- Two of these, back to back, form a V-belt pulley; a lawn edger has two such pulleys. 120,000 halves a year.
- Belt: XPZ section, 9.7 mm wide at its back, running at 63 mm pitch diameter in a 34 degree groove that is 8.5 mm wide at the pitch line.
- Shaft: 14.9 mm diameter with a 5 mm wide keyway whose floor is 5 mm from the axis.
- The pair is clamped between flat rings, 20 to 24 mm in outside diameter.
- Torque per pulley: 4.5 N m at 3,600 rpm.
- A cover leaves 75 mm of diameter free.
- Splashed with wet grass and grit.

A pressed half needs no undercut, and the same part serves on both sides of both pulleys, so one die set makes all 120,000. It is 2 mm S355, blanked, dished, pierced and zinc plated.

The centre is flat to a radius of about 16.7 mm, where the rings clamp it. Beyond a rounded bend the flank rises at 17 degrees to a 69 mm rim, so two halves make the 34 degree groove. The rim stands 1 mm outside the belt's back.

The 15 mm bore keeps a 4.8 mm wide tongue that enters the keyway, which saves a loose key. At about 6.1 mm radius, 4.5 N m is some 740 N, or 370 N on each half. Over roughly 3.6 mm² of tongue side that is 103 MPa, even if the clamped faces carry nothing.

The model, in CadQuery:

```python
"""Pulley half."""

import math
import cadquery as cq

PULLEY_D, PULLEY_PITCH_D, PULLEY_T, PULLEY_BORE = 69, 63, 2, 15
KEY_W = 5
KEY_R = 5
BELT_W = 9.7
BELT_FLANK = 17
BELT_BACK = PULLEY_PITCH_D / 2 + 2
PULLEY_ROOT = BELT_BACK - BELT_W / 2 / math.tan(math.radians(BELT_FLANK))


def outline(*corners):
    """A face from its corners: x, y and radius."""
    points = [c[:2] for c in corners]
    face = cq.Sketch().polygon(points + points[:1])
    for x, y, r in corners:
        if r:
            face = face.reset().vertices(cq.selectors.NearestToPointSelector((x, y, 0))).fillet(r)
    return face.reset()


def turned(*profile):
    """A round piece about z, from radius and height."""
    face = outline(*[(*p, 0)[:3] for p in profile])
    return cq.Workplane("XZ").placeSketch(face).revolve(360, (0, 0), (0, 1))


def pulley_bore():  # a tongue drives in the keyway, in place of a loose key
    tongue = (
        cq.Workplane("XY")
        .center(0, KEY_R + 0.2)
        .box(KEY_W - 0.2, 5, PULLEY_T, centered=(True, False, False))
    )
    return cq.Workplane("XY").circle(PULLEY_BORE / 2).extrude(PULLEY_T).cut(tongue)


def pulley_dish(r):
    """Corners of the face that the belt runs on, out to radius r."""
    return [(0, 0, 0), (PULLEY_ROOT, 0, 6), (r, (r - PULLEY_ROOT) * math.tan(math.radians(BELT_FLANK)), 0)]


centre, root, rim = pulley_dish(PULLEY_D / 2)
half = turned(
    centre, root, rim, (rim[0], rim[1] + PULLEY_T / math.cos(math.radians(BELT_FLANK))),
    (root[0] - PULLEY_T * math.tan(math.radians(BELT_FLANK / 2)), PULLEY_T, root[2] - PULLEY_T), (0, PULLEY_T),
).cut(pulley_bore())

result = half
```
